A robot's mast has a structural core and a two-part skin; this is the left half, and it must come off for access to the leads. Datum: the core's upright axis, the middle plane and the floor.

- Core: 40 mm square, up to 925 mm.
- Four M4 screws come in from the left, at 380, 590 and 800 mm on the axis and at 1,045 mm, 43 mm ahead of it. Each meets a 16 mm round spacer that ends 36 mm from the middle plane.
- Bolt heads reach 29.4 mm from that plane at 826 and 886 mm.
- At 1,105 mm a plate 50 mm wide fills 43.5 to 70 mm ahead.
- The screen's mounting pad, 40 wide and 96 mm long, leaning 19 degrees forward, enters from behind at about 1,000 mm.
- Foot: a soft seal at 313.4 mm. Top: the head's underside at 1,107 mm.
- Rear face at most 35 mm behind the axis up to 750 mm high, for the tote.
- Hands and totes touch it; 150 a year.

The skin carries no structural load, so a thin formed shell is enough. I use ABS, vacuum formed to a 2.8 mm wall and trimmed. The half pulls off its mould sideways, so its front and rear faces have 3 degrees of draft and its edges are R5 to R8.

The outside is 38 mm from the middle plane, which leaves about 6 mm over the bolt heads. From front to back it measures 73 mm at the foot and 57 mm at 600 mm, where it clears the core by 3 mm. Higher up it leans forward with the parts inside and ends 1 mm under the head. At 925 mm its rear face stands 24.4 mm behind the axis, so the wall passes the core's top rear edge by 0.5 mm. With that face 0.4 mm further forward only 0.1 mm would be left, and a wall that comes out thick would rub there. The right half mirrors this line, so the joint stays flush.

Each spacer sits in a round seat, 16.2 mm across and 0.8 mm deep, which locates it for gluing; 2 mm of wall remains under the screw head. The notch for the screen's pad has 1 mm of play all round. The edge stops 0.2 mm short of the middle plane, so a wall that comes out thick doesn't hold the joint open.

The part in FreeCAD (millimetres):

```python
"""Left mast shell. x points ahead, y to the left and z up from the floor; the core's axis stands at x = 279, and y = 0 is the middle plane."""

import math
import FreeCAD as App
import Part
from FreeCAD import Vector

NOSE_X = 400
DECK_Z = 304
DECK_T = 5
MAT_T = 1
DECK_TOP = DECK_Z + DECK_T + MAT_T
WALL, MAST_WALL, WALL_PLAY = 3, 2.8, 0.2  # sets the bores' depth; this shell's wall; the room left for a wall that comes out thick
MAST_HALF, MAST_DRAFT, MAST_R, GASKET_T, GASKET_SQUEEZE = 38, 3, (5, 6, 8), 5, 1.6  # radii: rear edge, crease, front edge
MAST_BEVEL = (0.35, 10)  # each side falls away toward the front: share of the depth, and by how much
MAST_ROWS = [(313, 254, 327), (360, 254, 327), (405, 254, 327), (450, 253, 324), (500, 253, 316), (550, 252, 310), (600, 252, 309),
             (660, 251, 309), (720, 250, 309), (770, 247, 309), (815, 243, 309), (850, 239, 308), (875, 239, 307), (900, 246, 307),
             (925, 254.6, 309), (955, 265, 318), (990, 277, 330), (1025, 289, 342), (1055, 299, 352), (1080, 308, 356), (1106, 317, 356)]  # height, rear and front face; at 925 the rear wall passes the core's top edge by 0.5
MAST_X = 279
BOSSES = [(MAST_X, 380), (MAST_X, 590), (MAST_X, 800), (322, 1045)]
BOSS_SEAT = (16.2, 36)
SCREEN_AT = (256, 0, 1025)
SCREEN_LEAN = 19
CASE_PAD = (40, -62, 34)
CLEAR = {3: 3.4, 4: 4.5, 5: 5.5, 6: 6.6, 8: 9}  # ISO 273 medium


def tan(degrees):
    return math.tan(math.radians(degrees))


def on_screen(up, back):
    """(x, z) of a point so far up the screen and behind its face."""
    lean = App.Rotation(Vector(0, 1, 0), SCREEN_LEAN)
    point = Vector(*SCREEN_AT) + lean.multVec(Vector(back, 0, up))
    return point.x, point.z


def block(xs, ys, zs):
    return Part.makeBox(xs[1] - xs[0], ys[1] - ys[0], zs[1] - zs[0], Vector(xs[0], ys[0], zs[0]))


def bores(d, y, spots, depth):
    """Cylinders that run from y toward the middle plane, at (x, z) spots."""
    return [Part.makeCylinder(d / 2, depth, Vector(x, y, z), Vector(0, -1, 0)) for x, z in spots]


def outline(points):
    """A closed wire through (point, corner radius)."""
    corners = []
    for k, (p, r) in enumerate(points):
        if not r:
            corners.append([p])
            continue
        a = (points[k - 1][0] - p).normalize()
        b = (points[(k + 1) % len(points)][0] - p).normalize()
        half = a.getAngle(b) / 2
        reach = r / math.tan(half)
        middle = p + (a + b).normalize() * (r / math.sin(half) - r)
        corners.append([p + a * reach, middle, p + b * reach])
    edges = []
    for k, corner in enumerate(corners):
        if len(corner) == 3:
            edges.append(Part.Arc(*corner).toShape())
        edges.append(Part.LineSegment(corner[-1], corners[(k + 1) % len(corners)][0]).toShape())
    return Part.Wire(edges)


def mast_section(rear, front, inset, parting):
    """(x, y, corner radius) from the rear face round to the front face."""
    half, (share, fall) = MAST_HALF - inset, MAST_BEVEL
    lean, run = half * tan(MAST_DRAFT), share * (front - rear + 2 * inset)
    slant = math.degrees(math.atan2(fall, run))
    return [(rear + parting * tan(MAST_DRAFT), parting, 0),
            (rear + lean, half, MAST_R[0] - inset),
            (front + inset - run - inset * tan(slant / 2), half, MAST_R[1] - inset),
            (front - lean, MAST_HALF - fall - inset * tan(45 - slant / 2), MAST_R[2] - inset),
            (front - parting * tan(MAST_DRAFT), parting, 0)]


def mast_body(inset, parting=0):
    """The left half of the mast, lofted through its rows and run on past both ends."""
    (z0, rear0, front0), (z1, rear1, front1) = MAST_ROWS[0], MAST_ROWS[-1]
    rows, sections = [(z0 - 45, rear0, front0), *MAST_ROWS, (z1 + 26, rear1 + 9, front1)], []
    for k, (z, rear, front) in enumerate(rows):
        below, above = rows[max(k - 1, 0)], rows[min(k + 1, len(rows) - 1)]
        steep = [math.hypot(1, (above[i] - below[i]) / (above[0] - below[0])) for i in (1, 2)]
        section = mast_section(rear + inset * steep[0], front - inset * steep[1], inset, parting)
        sections.append(outline([(Vector(x, y, z), r) for x, y, r in reversed(section)]))
    return Part.makeLoft(sections, True, False, False, 8)  # solid, not ruled, not closed, highest degree


NOTCH_DEPTH = CASE_PAD[0] / 2 + 1


def shell_notch():
    """It clears the screen's pad."""
    low, high = CASE_PAD[1] - 1, CASE_PAD[2] + 1
    spots = [on_screen(u, back) for u, back in ((low, 20), (high, 20), (high, 48), (low, 48))]
    profile = outline([(Vector(x, -NOTCH_DEPTH, z), 6) for x, z in spots])
    return Part.Face(profile).extrude(Vector(0, 2 * NOTCH_DEPTH, 0))


def mast_shell():
    shell = mast_body(0).cut(mast_body(MAST_WALL, -10))
    shell = shell.common(block((0, NOSE_X), (WALL_PLAY, 2 * MAST_HALF), (DECK_TOP + GASKET_T - GASKET_SQUEEZE, MAST_ROWS[-1][0])))
    shell = shell.cut(shell_notch())
    return shell.cut(bores(BOSS_SEAT[0], BOSS_SEAT[1], BOSSES, WALL))


result = mast_shell().cut(bores(CLEAR[4], MAST_HALF + 1, BOSSES, 2 * WALL))
Part.show(result)
```
